Design the panel that carries all outside connections of a measuring manikin. It closes a window of 140 x 56 (corner radius 11) in the plastic back and is taken off whenever the head is unplugged. Datum: the window's centre, x to the right as seen from outside.

It is screwed into four M4 inserts at x = ±76, y = ±34. The flat area round the window is 190 x 100. It has to hold:
- two push-pull sockets with a 12 mm thread and flats 10.5 apart, whose 12 mm plugs are gripped by hand;
- two 4 mm sockets with an 8 mm neck, 19 apart for a double plug;
- behind it, a circuit board of 72 x 48 with M3 holes at 62 x 38, clear of the sockets.

Plugs are pushed and pulled by hand, indoors. We make 120 a year.

This is a flat plate with holes, so it is laser-cut from 2 mm aluminium 5052 and anodised. The alloy is soft enough for self-clinching standoffs, which carry the board without screw heads on the outside; they take four 4.2 mm holes.

The plate is 168 x 84, which overlaps the window by 14 mm all round and puts the 4.5 mm screw holes well inside the edge. The board's centre goes to x = -28, so it ends at x = 8, and the sockets get the right-hand side. The 4 mm pair sits at x = 28, one above the other at 19 pitch, in 8.2 mm holes. The push-pull pair sits at x = 55, 24 apart, which leaves 12 mm between two plugs for fingers. Their holes are 12.3 across with flats 10.8 apart, so a socket can't turn when its nut is tightened.

CAD program (CadQuery, mm):

```python
"""Connector panel. Carries the sockets of both ears and of the mouth, and behind them the protection board."""

import cadquery as cq

PANEL_W = 168
PANEL_H = 84
PANEL_T = 2
PANEL_R = 8
PANEL_PLAY = 0.3
PANEL_SCREWS = [(x, y) for x in (-76, 76) for y in (-34, 34)]
EAR_SOCKETS = ((55, 12), (55, -12))  # right ear, left ear
MOUTH_SOCKET_X, MOUTH_SOCKET_PITCH = 28, 19  # for a double 4 mm plug
BOARD_X = -28
BOARD_HOLES = [(x, y) for x in (-31, 31) for y in (-19, 19)]
STANDOFF_D = 4.2
CLEARANCE = {3: 3.4, 4: 4.5, 5: 5.5}
BANANA_HOLE = 8.2
PANEL_THREAD = 12
PANEL_FLATS = 10.5
SIDES = (-1, 1)
MOUTH_SOCKETS = [(MOUTH_SOCKET_X, side * MOUTH_SOCKET_PITCH / 2) for side in SIDES]  # black, red
STANDOFFS = [(BOARD_X + x, y) for x, y in BOARD_HOLES]


def panel_hole(play=0):
    """The double-D outline of a size 1B socket."""
    flats = cq.Workplane("XY").rect(PANEL_FLATS + play, 2 * PANEL_THREAD).extrude(PANEL_T)
    return cq.Workplane("XY").circle((PANEL_THREAD + play) / 2).extrude(PANEL_T).intersect(flats)


panel = (
    cq.Workplane("XY")
    .box(PANEL_W, PANEL_H, PANEL_T, centered=(True, True, False))
    .edges("|Z")
    .fillet(PANEL_R)
    .faces(">Z")
    .workplane(origin=(0, 0, 0))
    .pushPoints(MOUTH_SOCKETS)
    .hole(BANANA_HOLE)
    .pushPoints(STANDOFFS)
    .hole(STANDOFF_D)
    .pushPoints(PANEL_SCREWS)
    .hole(CLEARANCE[4])
)
for x, y in EAR_SOCKETS:
    panel = panel.cut(panel_hole(PANEL_PLAY).translate((x, y, 0)))

result = panel
```
